At both ends of a rail car's wheel fork, a bolted carrier with two side rollers steers the fork along the rail, and this piece is its seat. Measured from the wheel's axle, the fork's two 15 mm cheeks stand 100 mm apart, end 84 mm below it and run out to 230 mm, while the carrier hangs underneath with M10 threads 28 mm on either side of the middle, at 175 and 215 mm out; some forks also have a rail brush on the outer end, with two M6 screws 24 mm apart, 91.5 mm below the axle. The rollers push sideways with up to 0.8 kN at 145 mm below the axle, the 250 mm tyre must run free, and 480 are needed a year.

Everything meets at one flat seat, so I take a laser-cut S355 plate, welded under the cheeks. It is 150 wide, 10 mm beyond each cheek, which gives the outer fillet welds a ledge. Its 90 mm of length run from 150 to 240 out: past the cheeks' ends, and well clear of the tyre, which is only 93 mm out at that height.

The carrier's bolts drop through four 11 mm holes from above, between the cheeks, so the carrier comes off without touching the welds.

The brush decides the thickness. Its two M6 threads go into the plate's edge, and 15 mm leave 4.5 above and below each. Strength is then ample: 0.8 kN acting 53 mm below the plate's middle is 43 N m, or 17 MPa across the bolt holes. Every plate gets the brush threads, so there is one part for all positions.

The model, in build123d:

```python
"""Nose plate. The origin is in the middle of its underside, 195 mm out from the wheel's axle and 99 mm below it; y points outward and z up."""

from build123d import *

FORK_T = 15
FORK_TOP_W = 150
NOSE_L = 90
CARRIER_BOLTS = [(x, y) for x in (-28, 28) for y in (-20, 20)]
BRUSH_SCREW_X = 12
PITCHES = {3: 0.5, 4: 0.7, 5: 0.8, 6: 1, 8: 1.25, 10: 1.5, 12: 1.75, 16: 2}
CLEAR = {3: 3.4, 4: 4.5, 5: 5.5, 6: 6.6, 8: 9, 10: 11, 12: 13.5, 16: 17.5}
X = Vector(1, 0, 0)
Y = Vector(0, 1, 0)
UP = (Align.CENTER, Align.CENTER, Align.MIN)
BOTH = (-1, 1)


def facing(point, way, across=None):
    """A place whose z points along way."""
    return Plane(point, x_dir=across or (Y if abs(Vector(way).X) > 0.9 else X), z_dir=way).location


def barrels(d, starts, way, length, mode=Mode.ADD):
    with Locations(*[facing(p, way) for p in starts]):
        Cylinder(d / 2, length, align=UP, mode=mode)


def holes(d, mouths, way, depth):
    barrels(d, mouths, way, depth, Mode.SUBTRACT)


def blind_holes(d, mouths, way, depth):
    holes(d, mouths, way, depth)
    with Locations(*[facing(Vector(p) + way * depth, way) for p in mouths]):
        Cone(d / 2, 0, 0.3 * d, align=UP, mode=Mode.SUBTRACT)


def blind_taps(d, mouths, way, depth):
    """Tapped holes, drilled three pitches deeper than the thread."""
    holes(d, mouths, way, depth)
    blind_holes(d - PITCHES[d], mouths, way, depth + 3 * PITCHES[d])


def rounds(d, centres, mode=Mode.SUBTRACT):
    with Locations(*centres):
        Circle(d / 2, mode=mode)


with BuildPart() as nose:
    with BuildSketch():
        RectangleRounded(FORK_TOP_W, NOSE_L, 5)
        rounds(CLEAR[10], CARRIER_BOLTS)
    extrude(amount=FORK_T)
    blind_taps(6, [(s * BRUSH_SCREW_X, NOSE_L / 2, FORK_T / 2) for s in BOTH], -Y, 12)

result = nose.part
```
